A gripper's pull rod turns by 180° while its air piston doesn't, and this part is the rod's end inside the coupling between them. Datum is the rod's lower end face, 4.96 mm across, with an M3 thread 6.5 mm deep. A thrust ball bearing, 5 × 10 × 4 mm, surrounds the rod, its lower ring level with the datum. When the piston pulls down, that ring must rest on this part with up to 251 N. Below lies a bronze disc with a cup 10.04 mm across, whose floor is 1.82 mm under the datum. It pushes up on this part with up to 251 N, and the drag of that contact should stay near 0.03 Nm, since it brakes the swivel. The part must be tightened from below, to 0.5 Nm with thread locker, before the disc goes in. 800 a year.

The same head has to do two jobs. Its upper face carries the bearing's ring; its lower face pushes on the disc through a small pivot.

The pivot is 3.5 mm across and 0.3 mm high, so friction acts on a short lever: 0.1 × 251 N × 1.17 mm = 0.03 Nm. The pressure is still only 26 MPa.

The head is a hexagon 8 mm across flats, 9.2 mm over its corners, which turns freely in the 10.04 mm cup and takes a socket for tightening. Its height of 1.8 mm with the pivot leaves 0.02 mm to the disc.

The M3 stud is 5.5 mm long and relieved to 2.3 mm under the head, so that the head seats flat on the rod. Tightening stretches it there with about 0.5 Nm / (0.2 × 3 mm) = 830 N, and the piston adds at most 251 N: 1080 N on 4.15 mm² make 260 MPa. About half the torque also twists the neck, with 105 MPa in shear, which brings the whole to 320 MPa. The core of case-hardened 16MnCr5 yields only near 600 MPa.

It is turned from hexagon bar in one chucking. The pivot is case-hardened and ground.

CAD program (FreeCAD, mm):

```python
"""Piston screw. The rod's head in the swivel coupling: closing, the piston pulls on it through the thrust bearing; opening, the end disc pushes on its hard pivot."""

import math
import FreeCAD as App
import Part
from FreeCAD import Vector

STUD = 3
STUD_RELIEF = 1.1
PIVOT_D, PIVOT_H, PIVOT_HEX, PIVOT_HEAD_H, PIVOT_STUD_L = 3.5, 0.3, 8, 1.8, 5.5  # the piston screw

PIVOT_CORNERS = PIVOT_HEX / math.cos(math.radians(30))

pivot = Part.makeCylinder(PIVOT_D / 2, PIVOT_H, Vector(0, 0, -PIVOT_HEAD_H))

corners = [
    Vector(
        PIVOT_CORNERS / 2 * math.cos(math.radians(60 * k)),
        PIVOT_CORNERS / 2 * math.sin(math.radians(60 * k)),
        PIVOT_H - PIVOT_HEAD_H,
    )
    for k in range(6)
]
hexagon = Part.Face(Part.makePolygon(corners + [corners[0]]))
head = hexagon.extrude(Vector(0, 0, PIVOT_HEAD_H - PIVOT_H))

relief = Part.makeCylinder((STUD - 0.7) / 2, STUD_RELIEF)

stud = Part.makeCylinder(STUD / 2, PIVOT_STUD_L - STUD_RELIEF, Vector(0, 0, STUD_RELIEF))
tip = [e for e in stud.Edges if abs(e.CenterOfMass.z - PIVOT_STUD_L) < 1e-6]
stud = stud.makeChamfer(0.35, tip)

screw = pivot.multiFuse([head, relief, stud]).removeSplitter()

result = screw
Part.show(result)
```
